- What it does: shields the gaps above and below a row of cabinet doors from rain and wheel spray. One is fixed on the roof, and one, turned over, under the floor.
- Datum: the cabinet's front edge at the roof's upper face; u forward, v up.
- Cabinet: 2,474 mm between its end sheets.
- Doors: their faces are at u = 25 and their upper edges at v = -40. They swing outward and must pass freely.
- Roof: a hanger's foot ends at u = -30 and a raised cover at u = -22, so only the strip in front of them is free.
- Below the floor the same distances hold, upside down.
- The vehicle's flank allows nothing beyond u = 80.
- Port air, daily rain.
- 60 pieces a year.

Water from the roof must fall in front of the doors, not run back along the underside to their seals. An angle does that: a flat leg that reaches past the doors, and an edge turned down from which drops fall.

The flat leg begins 20 mm behind the roof's front edge, which gives room for a weld and leaves 10 mm to the hanger, though only 2 to the raised cover. It ends 48 mm before that edge, with 20 mm between the turned edge and the door faces. That edge hangs 22 mm below the roof, still 18 above the doors, so they open under it.

It is 3 mm DC01, the length of the cabinet, with one bend. Under the floor the same profile stands up before the doors' lower gap. Water that gathers behind it there could leave a plain profile only at its open ends. The trough is level and almost 2.5 m long, so salt water would stand in it. The lower one therefore has eight 10 mm holes through its flat leg, 300 mm apart and 22 mm before the cabinet's front edge. The upper one stays whole, or water would drip through and reach the seals. So 30 of the year's 60 pieces are cut with holes and 30 without. The program builds the lower one; with `UNDER_FLOOR = False` it builds the upper.

The part in OpenSCAD (millimetres):

```openscad
/*
Drive rain lip: the lower one, with its drains, drawn the way up that the upper one lies on the roof.

The origin is where the flat leg's underside meets the back of the turned edge: u = 45, v = 0 from the brief's datum.
x runs forward, y up, and z along the cabinet from the middle of its length.
*/

$fn = 96;

DRIVE = [-2800, -320];
CABINET_T = 3;
RAIN_LIP = [65, 22];
UNDER_FLOOR = true;  // false builds the upper lip, which has no drains
DRAINS = 8;
DRAIN_D = 10;
DRAIN_PITCH = 300;
DRAIN_X = -23;  // 22 before the cabinet's front edge

cabinet_length = DRIVE[1] - DRIVE[0] - 2 * CABINET_T;  // Between the end sheets.

// Points on a quarter circle about centre, between the angles from and to.
function arc(centre, r, from, to, steps = $fn / 4) =
    [for (i = [0 : steps])
        let (a = from + (to - from) * i / steps)
        centre + r * [cos(a), sin(a)]];

// The section of a sheet folded down at the origin, with the given inside radius.
module fold_section(legs, t, radius) {
    bend = [-radius, -radius];
    polygon(concat(
        [[-legs[0], 0]],
        arc(bend, radius, 90, 0),
        [[0, -legs[1]], [t, -legs[1]]],
        arc(bend, radius + t, 0, 90),
        [[-legs[0], t]]
    ));
}

module drains() {
    for (k = [0 : DRAINS - 1])
        translate([DRAIN_X, 0, (k - (DRAINS - 1) / 2) * DRAIN_PITCH])
            rotate([90, 0, 0])
                cylinder(d = DRAIN_D, h = 4 * CABINET_T, center = true);
}

difference() {
    linear_extrude(height = cabinet_length, center = true)
        fold_section(RAIN_LIP, CABINET_T, CABINET_T);
    if (UNDER_FLOOR)
        drains();
}
```
